- Ties together the welded forearm of a robot; two stand 245 mm apart along it.
- Datum: the forearm's middle plane, at the camera arm's mid-height.
- Right: the main tube, 40 mm in diameter, runs lengthwise with its axis 102 mm out and 15 mm up.
- Left: the camera arm, 30 mm square steel tube, has its inner face 87 mm out.
- Below: two upright plates, 60 mm left and right, end 15 mm under the datum.
- Above: a flat bar lies 15 mm over the datum. An M6 bolt holds it through a 10.9 mm steel sleeve, 10 mm to the left.
- Behind one of the two: a 40 mm square steel post, flat against its back in the middle.
- Load: 2.7 kN up or down at the main tube, with the elbow drive at its limit.
- 50 a year, painted after welding.

The plates below and the bar above lie 30 mm apart, the same as the camera arm's height, so 30 mm square tube meets them all on flat faces. The overhang from plate to main tube is 42 mm: 2.7 kN x 42 mm = 113 N m. With a 2 mm wall, about 1,860 mm³, that is 61 MPa, fine for mild steel.

The left end is sawn square against the camera arm. The right end runs to the main tube's axis, which lies level with the top face. A milled 40 mm saddle therefore leaves a 10 mm tongue under the tube, and the weld follows a long curve instead of a point.

An 11 mm hole through top and bottom takes the sleeve, so the bolt can't crush the thin walls. The piece is tumbled before welding.

The part in FreeCAD (millimetres):

```python
"""Cross member. The origin is the brief's datum; x points forward, y up, and z along the tube to the right."""

import FreeCAD as App
import Part
from FreeCAD import Vector

X = Vector(1, 0, 0)
Y = Vector(0, 1, 0)
TUBE_R = 3
MEMBER_X, BOOM_Z, FRAME_Z, FRAME, FRAME_WALL = 102, 62, 47, 30, 2
BOOM_D = 40
SPINE_X = -10


def block(x, y, z, r):
    """A box between limits, with the edges along z rounded."""
    box = Part.makeBox(x[1] - x[0], y[1] - y[0], z[1] - z[0], Vector(x[0], y[0], z[0]))
    edges = [e for e in box.Edges if e.BoundBox.XLength < 0.001 and e.BoundBox.YLength < 0.001]
    return box.makeFillet(r, edges)


def both(size):
    return (-size / 2, size / 2)


def rod(start, along, d, length):
    return Part.makeCylinder(d / 2, length, start, along)


def box_tube(w, h, wall, span, r=TUBE_R):
    outer = block(both(w), both(h), span, r)
    inner = block(both(w - 2 * wall), both(h - 2 * wall), span, r - wall)
    return outer.cut(inner)


CROSS_MEMBER_HOLES = [(Vector(0, FRAME / 2, SPINE_X), -Y, 11, FRAME)]
CROSS_MEMBER_X = (FRAME / 2 - MEMBER_X, MEMBER_X)

p = box_tube(FRAME, FRAME, FRAME_WALL, CROSS_MEMBER_X)
p = p.cut(rod(Vector(-30, BOOM_Z - FRAME_Z, MEMBER_X), X, BOOM_D, 60))
for at, along, d, depth in CROSS_MEMBER_HOLES:
    p = p.cut(rod(at, along, d, depth))

result = p.removeSplitter()
Part.show(result)
```
